It encloses the drives on a robot's outer arm. Datum: elbow axis and table height; the tool axis is at x = −150.

- The arm's edge, at 192 mm height, is a boat shape: 42 mm radius round the tool axis, 144 mm at its widest, ending at x = 23.
- Behind that lies a plate, its top at 230 mm, which must stay free for cables wherever it is 49 mm or more from the elbow axis.
- The elbow motor, 40 mm square and upright on the elbow axis, reaches 275 mm.
- A lifting bridge rises to 424 mm over its last 26 mm, where it is 37 mm wide, and to 418.5 mm nearer the tool axis, but for the boss named below. With its bearing's clamp it is 44 mm wide at the tool axis and reaches 75 mm from it, along a line 28° off the arm's. A 22 mm disc on that line, 62 mm out, reaches 431 mm.
- A 32.5 mm boss on the tool axis rises to 422 mm and must stay open above.
- Fixing: three M4 studs pointing up, their shoulders at 280 mm, at (−106, −47.5), (−50, 54) and (−26, −50). They are the ends of loose 85 mm spacers, which are screwed into the cover first and stay in it; M4 screws from under the arm hold the spacers.
- It is removed for service; 1,200 a year.
- The robot works inside a guarded cell.

The shape is a low hood with a narrow tower only where the bridge rises. A hood of full height everywhere would be heavier and would hide the work. With inside bosses and curved faces, and at 1,200 a year, injection moulding in ABS pays for its tool.

The sides lean so that the part leaves a plain two-part mould upward: 1° on the flanks, 2° on the tower. The wall is 2.5 mm. The roof is domed to 307 mm, and the tower, turned by 28°, ends at 436.5 mm.

A 37 mm eye over the tool axis lets the 32.5 mm boss rise into it with 2.25 mm all round. A short collar stiffens its edge. While the bridge is down, a finger fits through the eye and would be crushed as the bridge rises, so the robot may run only inside its guarded cell.

Three bosses reach down to 280 mm and take M4 heat-set inserts, since threads in ABS could strip when the studs are tightened. A rib ties each boss to the wall. At the rear the hood ends in a round tail that passes 0.5 mm above the cable plate.

The model, in CadQuery:

```python
"""Cover."""

import math
import cadquery as cq


def polar(r, angle, about=(0, 0)):
    return about[0] + r * math.cos(math.radians(angle)), about[1] + r * math.sin(math.radians(angle))


ARM2 = 150
SHEET = 1.5
NOSE_R, FLANK_R, FLANK_X, RUN_ANGLE = 42, 198, -58, 15
FLANK_Y = math.sqrt((FLANK_R - NOSE_R) ** 2 - (ARM2 + FLANK_X) ** 2)
BAND = 178
SEAM = 192
BOX_TOP = 228.5
DRAFT = math.tan(math.radians(1))
DECK = 195
POSTS = [(-106, -47.5), (-50, 54), (-26, -50)]
POST_L = 85
WALL, COVER_RIM, COVER_END, SKIRT_R = 2.5, SEAM + 0.2, 23, 6
LEDGE, LEDGE_RISE, LEDGE_FROM, COVER_TAIL_R = 230, 3, -84, 43.5
ROOF_TOP, ROOF_X, ROOF_R, ROOF_EDGE = 307, -46, 340, 8
TOWER_BLEND = 1.5
TOWER_ANGLE, TOWER_LEVEL, TOWER_FOOT, TOWER_R = 28, 425, 268, 26
TOWER_STEP, TOWER_STEP_R, TOWER_L, TOWER_CORNER = 37, 5, 79, 15
TOWER_TOP, TOWER_PEAK, TOWER_ARC = 436.5, 85, 400
TOWER_EDGE, TOWER_DRAFT = 5, math.tan(math.radians(2))
EYE_D, EYE_BOTTOM, EYE_WALL, EYE_EDGE = 37, 420, 2, 1.5
COVER_BOSS_D = 9
INSERT_L = 6
INSERT_HOLE, CORE_PIN_END = (4.7, 4.5), 4.2  # from its mouth down, the hole is 0.3 to 0.5 under the heat-set insert's knurl
RIB_ANGLES, RIB_L, RIB_T = (-105, 90, -70), 16, (1.1, 1.5)  # from each boss to the wall
BRIDGE_Z = 403.5


def round_piece(*corners):
    """A round piece about z, from its corners as (diameter, z)."""
    return cq.Workplane("XZ").polyline([(d / 2, z) for d, z in corners]).close().revolve(360, (0, 0, 0), (0, 1, 0))


def trace(outline, steps):
    """Draws on from the outline's end: each step is (point, radius), 0 for a straight."""
    for point, radius in steps:
        outline = outline.radiusArc(point, radius) if radius else outline.lineTo(*point)
    return outline


def symmetric(z, nose, start, *steps, tail=None):
    """An outline at height z that is symmetric about x, from the steps of its +y half.

    An arc through x = nose closes it in front, and one through x = tail, or else a straight, at the back.
    """
    corners = [start, *(point for point, _ in steps)]
    back = [((x, -y), radius) for (x, y), (_, radius) in zip(corners, steps)][::-1]
    x, y = corners[-1]
    outline = trace(cq.Workplane("XY", origin=(0, 0, z)).moveTo(*start), steps)
    outline = outline.lineTo(x, -y) if tail is None else outline.threePointArc((tail, 0), (x, -y))
    return trace(outline, back).threePointArc((nose, 0), start).wire().val()


TOOL_AT = (-ARM2, 0)
FLANK_AT = (FLANK_X, -FLANK_Y)
BOW_ANGLE = math.degrees(math.atan2(FLANK_Y, -ARM2 - FLANK_X))  # where the nose arc meets the flank arc


def run_point(inset, x):
    """The point at x on the straight run."""
    start = polar(FLANK_R - inset, 90 - RUN_ANGLE, FLANK_AT)
    return x, start[1] - (x - start[0]) * math.tan(math.radians(RUN_ANGLE))


def leaning(z):
    """How far the drafted flank of arm and cover stands in at that height."""
    return (z - BAND) * DRAFT


LEDGE_ANGLE = math.degrees(math.acos((LEDGE_FROM - FLANK_X) / FLANK_R))
LEDGE_AT = polar(FLANK_R, LEDGE_ANGLE, FLANK_AT)
SWEEP_R = (math.hypot(*LEDGE_AT) ** 2 - COVER_TAIL_R**2) / (2 * (sum(p * n for p, n in zip(LEDGE_AT, polar(1, LEDGE_ANGLE))) - COVER_TAIL_R))
SWEEP_AT = polar(-SWEEP_R, LEDGE_ANGLE, LEDGE_AT)
TAIL_ANGLE = math.degrees(math.atan2(-SWEEP_AT[1], -SWEEP_AT[0]))


def cover_section(z, wall, skirt):
    """The cover's outline at height z, of the skirt or of the hood above the ledge."""
    inset = leaning(z) + wall
    flank, sweep = FLANK_R - inset, SWEEP_R - inset
    nose, tail = NOSE_R - inset, COVER_TAIL_R - inset

    if skirt:
        end, corner = COVER_END - wall - (z - SEAM) * DRAFT, SKIRT_R - wall
        centre = run_point(inset + corner, end - corner)
        on_sweep = (end, SWEEP_AT[1] + math.sqrt(sweep**2 - (end - SWEEP_AT[0]) ** 2))
        side = [(polar(flank, 90 - RUN_ANGLE, FLANK_AT), flank), (polar(corner, 90 - RUN_ANGLE, centre), 0), ((end, centre[1]), corner), (on_sweep, 0)]
    else:
        side = [(polar(flank, LEDGE_ANGLE, FLANK_AT), flank)]
    return symmetric(z, TOOL_AT[0] - nose, polar(nose, BOW_ANGLE, TOOL_AT), *side, (polar(tail, TAIL_ANGLE), sweep), tail=tail)


def tower_section(z, wall):
    """A round nose over the tool axis, and a wider lobe round the bridge's far end behind an S-shaped step."""
    grow = (TOWER_LEVEL - z) * TOWER_DRAFT - wall
    half, rear, corner = TOWER_R + grow, TOWER_L + grow, TOWER_CORNER + grow
    hollow, crest = TOWER_STEP_R + wall, TOWER_STEP_R - wall
    turn = polar(hollow, -45, (TOWER_STEP, half + hollow))
    centre = polar(crest, -45, turn)
    wide = centre[1] + crest
    return symmetric(z, -half, (0, half), ((TOWER_STEP, half), 0), (turn, -hollow), ((centre[0], wide), crest),
                     ((rear - corner, wide), 0), ((rear, wide - corner), corner))


def vault(x, top, radius, wall):
    """The barrel vault across y, which peaks at x."""
    return cq.Workplane("XZ", origin=(x, 0, top - radius)).circle(radius - wall).extrude(ARM2, both=True)


def cover_body(wall=0):
    """The cover as a solid; with wall, the room inside it."""
    ledge = LEDGE - wall
    tower = cq.Workplane(obj=cq.Solid.makeLoft([tower_section(z, wall) for z in (TOWER_FOOT - wall, TOWER_TOP + 1)], True))
    tower = tower.intersect(vault(TOWER_PEAK, TOWER_TOP, TOWER_ARC, wall))
    tower = tower.faces(">Z").edges().fillet(TOWER_EDGE - wall)
    if not wall:  # the eye over the tool axis
        tower = tower.cut(round_piece((0, EYE_BOTTOM), (EYE_D, EYE_BOTTOM), (EYE_D + 0.6, TOWER_TOP + 1), (0, TOWER_TOP + 1)))
        rim = [edge for face in tower.faces().vals() for wire in face.innerWires() for edge in wire.Edges()]
        tower = tower.newObject(rim).fillet(EYE_EDGE)

    sections = [cover_section(z, wall, z <= ledge) for z in (COVER_RIM - wall, ledge, ledge + LEDGE_RISE, ROOF_TOP + 1)]
    body = cq.Workplane(obj=cq.Solid.makeLoft(sections, True))
    body = body.intersect(vault(ROOF_X, ROOF_TOP, ROOF_R, wall))
    body = body.faces(">Z").edges().fillet(ROOF_EDGE - wall)
    body = body.union(tower.rotate((0, 0, 0), (0, 0, 1), TOWER_ANGLE).translate((*TOOL_AT, 0)))
    if not wall:
        flanks = body.faces().filter(lambda face: face.BoundingBox().zmax > BRIDGE_Z)
        body = flanks.edges().filter(lambda edge: edge.BoundingBox().zmax < ROOF_TOP + 1).fillet(TOWER_BLEND)
    return body


def cover_room():
    """All that the mould's core fills: the room and the arch over the cable plate, less the eye's collar, the bosses and their ribs."""
    boss_foot, arch_top = DECK + POST_L, BOX_TOP + SHEET + 0.5
    eye_h = TOWER_TOP - EYE_BOTTOM
    collar_d = EYE_D + 2 * EYE_WALL
    collar = round_piece((0, 0), (collar_d, 0), (collar_d + 2 * eye_h * DRAFT, eye_h), (0, eye_h))
    room = cover_body(WALL).cut(collar.translate((*TOOL_AT, EYE_BOTTOM)))

    boss_h = ROOF_TOP - boss_foot
    boss = round_piece((0, 0), (COVER_BOSS_D, 0), (COVER_BOSS_D + 0.5, boss_h), (0, boss_h))
    for x, y in POSTS:
        room = room.cut(boss.translate((x, y, boss_foot)))

    foot, head = [cq.Sketch().rect(RIB_L, t).vertices().fillet(0.3) for t in RIB_T]
    rib = (
        cq.Workplane("XY", origin=(RIB_L / 2, 0, boss_foot + 1))
        .placeSketch(foot, head.moved(cq.Location((0, 0, boss_h - 1))))
        .loft(ruled=True)
    )
    for (x, y), angle in zip(POSTS, RIB_ANGLES):
        room = room.cut(rib.rotate((0, 0, 0), (0, 0, 1), angle).translate((x, y, 0)))
        depth = ROOF_TOP - (x - ROOF_X) ** 2 / (2 * ROOF_R) - WALL - boss_foot
        pin = round_piece((0, -1), (INSERT_HOLE[0], -1), (INSERT_HOLE[0], 0), (INSERT_HOLE[1], INSERT_L), (CORE_PIN_END, depth), (0, depth))
        room = room.union(pin.translate((x, y, boss_foot)))

    arch = (
        cq.Workplane("XZ")
        .polyline([(COVER_END + 0.2, COVER_RIM - WALL), (ARM2, COVER_RIM - WALL), (ARM2, arch_top), (COVER_END + 1, arch_top)])
        .close()
        .extrude(ARM2, both=True)
    )
    return room.union(arch)


result = cover_body().cut(cover_room())
```
